- Half of the mast of a small teaching lift. Two are used: one with its crossbar at the foot, one upside down at the top.
- Datum: middle of the crossbar, at mid-thickness; y runs along the legs, whose centres are at x = -20 and 20.
- Each leg joins a sleeve, 9.8 mm in diameter, on the leg's axis. The joint plane is y = 125. The sleeve has a 7.3 bore with a 7.75 mouth 1.8 deep, and the joint must be made by hand.
- Cross pegs, 7.28 over the stiff arms and with 7.7 collars and beads, enter on a 10 mm grid along crossbar and legs, from both faces.
- A carriage slides on the legs: a 29.8 wide plate between them, and a slot 10.2 wide round their thickness. It must run on over the sleeves.
- The carriage tips with up to 120 N mm, about 3 N front and back, 40 mm apart.
- Yearly need: 40,000. Indoor use.

A carriage has to slide along the legs and across the joint at their ends, so the faces matter as much as the strength. I mould a U in ABS, 49.8 wide and 9.8 thick. The opening is 30.2, which gives the plate 0.4 of play; the slot has 0.4 as well.

Each leg ends in its own cross peg, so the splice needs no loose pin. Two arms are stiff and two are springs behind 0.6 slits. The slits open in the direction in which the mould opens, so the pegs need no slide. The tool parts through the pegs and through the middle web.

At the leg ends both faces are ramped, 0.25 deep over 0.7 mm, so that the slot's edge climbs over the joint and doesn't catch.

Crossbar and legs are a row of rings with 7.3 bores between thin side walls, pocketed from both faces to a 1.2 web. ABS keeps the frame stiff and straight, but its peg springs will stand fewer joints than acetal would.

The part in CadQuery (millimetres):

```python
"""Mast frame."""

from math import acos, asin, cos, radians, sin, tan
import cadquery as cq

PITCH = 10
PLAY = 0.2  # between neighbouring pieces
SECTION = PITCH - PLAY  # width and thickness of every beam
DRAFT, KIT_DRAFT = 0.75, 1.5  # stiff arms of the pegs; outline and pockets of the frame
BORE = 7.3  # straight, where the pins grip
MOUTH = 7.85  # leaves the thinnest wall that fills
MOUTH_RIM, MOUTH_FLOOR = 8.4, 7.75
MOUTH_DEPTH = 1.8
LEAD_IN = 0.3
KIT_WALL = 1
RING_D = 10.1  # neighbouring rings run into each other
WEB = 1.2  # between the pockets of the two faces
POCKET_TIP = 1.1  # taken off each sharp corner of a pocket so that its core has no knife edge
FRAME_HOLES = 5
MAST_FRAME_HOLES = 13
LEG_END_R = 2.5
ARM = 2  # thickness of the arms of every cross
PIN_D = BORE - 0.02  # pins and pegs slip into the bore
COLLAR = MOUTH_FLOOR - 0.05
SEAT = PLAY / 2 + MOUTH_DEPTH  # from the joint between two layers to the floor of a mouth
CATCH_W, CATCH_L = 0.1, 0.15  # the cone at each end of a bore, on which a bead seats
PEG = 8.8  # from the joint between two layers to a peg's tip
PEG_TIP = 0.4
SLIT, SLIT_ROOT = 0.6, 2.7  # part two arms of each peg from its core, as springs of about 40 N/mm
GRIP, PAD, PAD_RAMP = 0.09, 5.5, 1  # from PAD on, the springs are this much wider than the bore, and press on it
BEAD, BEAD_LAND = 0.2, 0.05  # on each spring, above the bore: about 10 N click a peg in and 15 N pull it out
RAMP_L, RAMP_H = 0.7, 0.25  # leads the guides over the splice
LEAN = tan(radians(DRAFT))


def row(count):
    return [(i - (count - 1) / 2) * PITCH for i in range(count)]


def turned(*profile):
    """A solid of revolution about Z through points (radius, z), closed along the axis."""
    points = [(0, profile[0][1]), *profile, (0, profile[-1][1])]
    return cq.Workplane("XZ").polyline(points).close().revolve(360, (0, 0, 0), (0, 1, 0))


def peg(root):
    """A cross peg along +Z, which enters the next layer at z = 0. Its shoulder seats in the mouth and its stiff arms, along Y, locate it.
    The arms along X are springs: they press on the bore, and their beads click out onto the cone at its far end."""
    r, pad, bead = PIN_D / 2, (BORE + GRIP) / 2, BORE / 2 + BEAD
    foot, crest = (PITCH - SEAT - CATCH_L + (radius - BORE / 2) * CATCH_L / CATCH_W for radius in (pad, bead))
    neck = [(COLLAR / 2, -root), (COLLAR / 2, SEAT), (r, SEAT)]
    base = cq.Workplane("XY", origin=(0, 0, -root))
    # parted lengthwise, so the stiff arms take their draft toward their edges
    section = [(side * (ARM / 2 - abs(y) * LEAN), side * y) for side in (1, -1) for y in (-PITCH / 2, 0, PITCH / 2)]
    stiff = (
        base.polyline(section).close().extrude(root + PEG)
        .intersect(turned(*neck, (r, PEG - PEG_TIP), (r - PEG_TIP, PEG)))
    )
    # the room between the two springs, in which the stiff arms stand
    slits = cq.Workplane("XY", origin=(0, 0, SLIT_ROOT)).rect(ARM + 2 * SLIT, ARM).extrude(PEG - SLIT_ROOT)
    springs = (
        base.rect(PITCH, ARM).extrude(root + PEG)
        .intersect(turned(*neck, (r, PAD - PAD_RAMP), (pad, PAD), (pad, foot), (bead, crest), (bead, crest + BEAD_LAND), (BORE / 2, PEG)))
        .cut(slits)
    )
    return stiff.union(springs)


def mouth(face, way):
    """Profile of a hole from its face inward: a bevelled rim, the mouth, and the lead-in to the bore."""
    profile = [(MOUTH_RIM / 2, 0), (MOUTH / 2, LEAD_IN), (MOUTH_FLOOR / 2, MOUTH_DEPTH), (BORE / 2 + CATCH_W, MOUTH_DEPTH), (BORE / 2, MOUTH_DEPTH + CATCH_L)]
    return [(r, face + way * z) for r, z in profile]


count = MAST_FRAME_HOLES

leg_x, end = row(FRAME_HOLES)[-1], (count - 1) * PITCH


def outline(inset):
    """The U of the frame, drawn in by an inset on all sides."""
    half = SECTION / 2 - inset
    outer, inner = leg_x + half, leg_x - half
    points = [
        (-outer, -half), (outer, -half), (outer, end + half), (inner, end + half),
        (inner, half), (-inner, half), (-inner, end + half), (-outer, end + half), (-outer, -half),
    ]
    return (
        cq.Sketch().polygon(points)
        .vertices("<Y").fillet(half).reset()
        .vertices(">Y").fillet(LEG_END_R - inset).reset()
    )


# The frame narrows from its middle toward both faces
rim = outline(SECTION / 2 * tan(radians(KIT_DRAFT))).moved(cq.Location(cq.Vector(0, 0, SECTION / 2)))
upper = cq.Workplane("XY").placeSketch(outline(0), rim).loft(ruled=True)
body = upper.union(upper.mirror("XY"))

# Pockets between a wall and two neighbouring rings, from the lower face up to the middle web
depth = (SECTION - WEB) / 2
ring_r = RING_D / 2
wall = SECTION / 2 - KIT_WALL
tip_angle, wall_angle, step = acos(PITCH / 2 / ring_r), asin(wall / ring_r), POCKET_TIP / ring_r
tip_y = ring_r * sin(tip_angle + step)
wall_x = PITCH / 2 - ring_r * cos(wall_angle) - POCKET_TIP
ring_x, ring_y = PITCH / 2 - ring_r * cos(wall_angle - step), ring_r * sin(wall_angle - step)
tip_x = wall_x + (ring_x - wall_x) * (wall - tip_y) / (wall - ring_y)


def core(*points):
    return cq.Workplane("XY", origin=(0, 0, -SECTION / 2)).polyline(points).close().extrude(depth, taper=KIT_DRAFT)


def ring(x, y):
    return cq.Solid.makeCone(ring_r, ring_r + depth * tan(radians(KIT_DRAFT)), depth, cq.Vector(x, y, -SECTION / 2))


pocket = (
    core((-tip_x, tip_y), (tip_x, tip_y), (wall_x, wall), (-wall_x, wall))
    .cut(ring(-PITCH / 2, 0))
    .cut(ring(PITCH / 2, 0))
)

# Where a leg meets the crossbar, two pockets run into each other around the ring
branch = core((-tip_x, tip_y), (3, tip_y), (3, wall), (-wall_x, wall))
corner = (
    branch.translate((leg_x - PITCH / 2, 0, 0))
    .union(branch.mirror("YZ").rotate((0, 0, 0), (0, 0, 1), 90).translate((leg_x, PITCH / 2, 0)))
    .cut(ring(leg_x - PITCH, 0))
    .cut(ring(leg_x, 0))
    .cut(ring(leg_x, PITCH))
)

places = [(PITCH / 2, 0, 0), (PITCH / 2, 0, 180), (leg_x - PITCH / 2, 0, 180)]
places += [(leg_x, (i + 0.5) * PITCH, -90) for i in range(count - 1)]
places += [(leg_x, (i + 0.5) * PITCH, 90) for i in range(1, count - 1)]
cores = [pocket.val().moved(cq.Location(cq.Vector(x, y, 0), cq.Vector(0, 0, 1), angle)) for x, y, angle in places]
cores.append(corner.val())
cores += [c.mirror("YZ") for c in cores]
cores += [c.mirror("XY") for c in cores]
body = body.cut(cq.Compound.makeCompound(cores))

holes = [(x, 0) for x in row(FRAME_HOLES)] + [(x, i * PITCH) for x in (-leg_x, leg_x) for i in range(1, count)]
kit_hole = turned(*mouth(-SECTION / 2, 1), *mouth(SECTION / 2, -1)[::-1]).val()
body = body.cut(cq.Workplane("XY").pushPoints(holes).eachpoint(lambda loc: kit_hole.moved(loc)))

leg_peg = peg(KIT_WALL / 2).rotate((0, 0, 0), (1, 0, 0), -90)
for x in (-leg_x, leg_x):
    body = body.union(leg_peg.translate((x, end + PITCH / 2, 0)))

leg_end, face = end + SECTION / 2, SECTION / 2
ramp = (
    cq.Workplane("YZ")
    .polyline([(leg_end - RAMP_L, face), (leg_end, face - RAMP_H), (leg_end, face)])
    .close()
    .extrude(leg_x + SECTION, both=True)
)
body = body.cut(ramp).cut(ramp.mirror("XY"))

result = body
```
